This is the visible round cover between a swing-arm lamp and the wall; it also houses the wiring. The datum is its centre and the wall face.

Behind it, four ears with M3 threads stand at 61.7 mm radius, 7 mm off the wall, at 47, 133, 210 and 330 degrees from the right. In front, the arm's block (17.5 by 60 mm) seats on the face, held by an M10 nipple 12 mm below centre and an M5 screw 20 mm above. Inside, a flat stiffener lies on the face; its rounded tips reach 53.9 mm radius. It and the cord's block on it need 17.3 mm of depth. A 9.95 mm cord nipple enters from straight below, 7.6 mm off the wall, under a 12.7 mm collar.

It must hide a 102 mm round box whose centre may lie 12 mm higher. The stiffener takes the arms' moment. Bright finish, dry rooms, 3,000 a year.

Hiding the box sets the diameter: 51 + 12 = 63 mm radius, so I make it 127 mm across. A depth of 19 mm in 1.21 mm sheet leaves 17.8 mm inside, 0.5 mm more than stiffener and block need.

I spin it from DC01 steel, which needs a former but no press dies at 3,000 a year. Spinning wants one thickness and round corners, here 2.1 mm on the sheet's middle line. The raised face is 116 mm across; inside it stays flat over 111 mm, so the stiffener's tips lie fully on it. A 3.8 mm step round the face makes its edge stiff.

All holes are drilled in a jig after spinning: 10.2 and 5.5 mm for the block's fixings, four countersunk ones in the rim, and 11 mm for the cord nipple, which its collar covers. Then it is polished and bright plated.

CAD program (CadQuery, mm):

```python
"""Backplate. The origin is the centre of its front face, and z runs back to the wall at z = 19.

Seen from the wall, y is up and x to the right.
"""

import math
import cadquery as cq

NIPPLE_HOLE = 10.2
PLATE_D, PLATE_H, PLATE_T, FACE_D, STEP_H, STEP_SLOPE, PLATE_R = 127, 19, 1.21, 116, 3.8, 0.8, 2.1
RIM_SCREW_OFF, RIM_HOLE, RIM_SINK = 7, 4, 5.6
RIM_SCREWS = (133, 210, 47, 330)  # the two on the right mirror those on the left
COVER_HOLE = 11  # a stock push-in plug closes it when the lamp is wired to a box
STIFF_T = 3.04
COVER_BLOCK_T = 14.287
FIX_AT = 20
FIX_HOLE = 5.5
PORT_AT = 12
COVER_OFF = PLATE_H - PLATE_T - STIFF_T - COVER_BLOCK_T / 2


def radial(angle, r, z):
    """A place at radius r that looks away from the axis."""
    a = math.radians(angle)
    c, s = math.cos(a), math.sin(a)
    return cq.Workplane(cq.Plane(origin=(r * c, r * s, z), xDir=(0, 0, 1), normal=(c, s, 0)))


def spun(off):
    """The filled dish whose skin lies off outside the middle of the sheet."""
    slope = math.atan2(STEP_H, STEP_SLOPE)
    s, c = math.sin(slope), math.cos(slope)
    setback = PLATE_R * math.tan(slope / 2)
    face_z = PLATE_T / 2
    step_z = face_z + STEP_H
    rim_r = (PLATE_D - PLATE_T) / 2
    # centres of the two bends at the ends of the slope
    x1, z1 = FACE_D / 2 - STEP_SLOPE - setback, face_z + PLATE_R
    x2, z2 = FACE_D / 2 + setback, step_z - PLATE_R
    wide, tight = PLATE_R + off, PLATE_R - off
    return (
        cq.Workplane("XZ")
        .moveTo(0, face_z - off)
        .lineTo(x1, face_z - off)
        .tangentArcPoint((x1 + wide * s, z1 - wide * c), relative=False)
        .lineTo(x2 - tight * s, z2 + tight * c)
        .tangentArcPoint((x2, step_z - off), relative=False)
        .lineTo(rim_r - PLATE_R, step_z - off)
        .tangentArcPoint((rim_r + off, step_z + PLATE_R), relative=False)
        .lineTo(rim_r + off, PLATE_H)
        .lineTo(0, PLATE_H)
        .close()
        .revolve(360, (0, 0, 0), (0, 1, 0))
    )


plate = spun(PLATE_T / 2).cut(spun(-PLATE_T / 2))

top = cq.Workplane("XY", origin=(0, 0, PLATE_H))
plate = plate.copyWorkplane(top).pushPoints([(0, -PORT_AT)]).hole(NIPPLE_HOLE)
plate = plate.copyWorkplane(top).pushPoints([(0, FIX_AT)]).hole(FIX_HOLE)

plate = (
    plate.copyWorkplane(radial(-90, PLATE_D / 2, PLATE_H - COVER_OFF))
    .pushPoints([(0, 0)])
    .hole(COVER_HOLE, 2 * PLATE_T)
)
for a in RIM_SCREWS:
    plate = (
        plate.copyWorkplane(radial(a, PLATE_D / 2, PLATE_H - RIM_SCREW_OFF))
        .pushPoints([(0, 0)])
        .cskHole(RIM_HOLE, RIM_SINK, 90, 2 * PLATE_T)
    )

result = plate
```
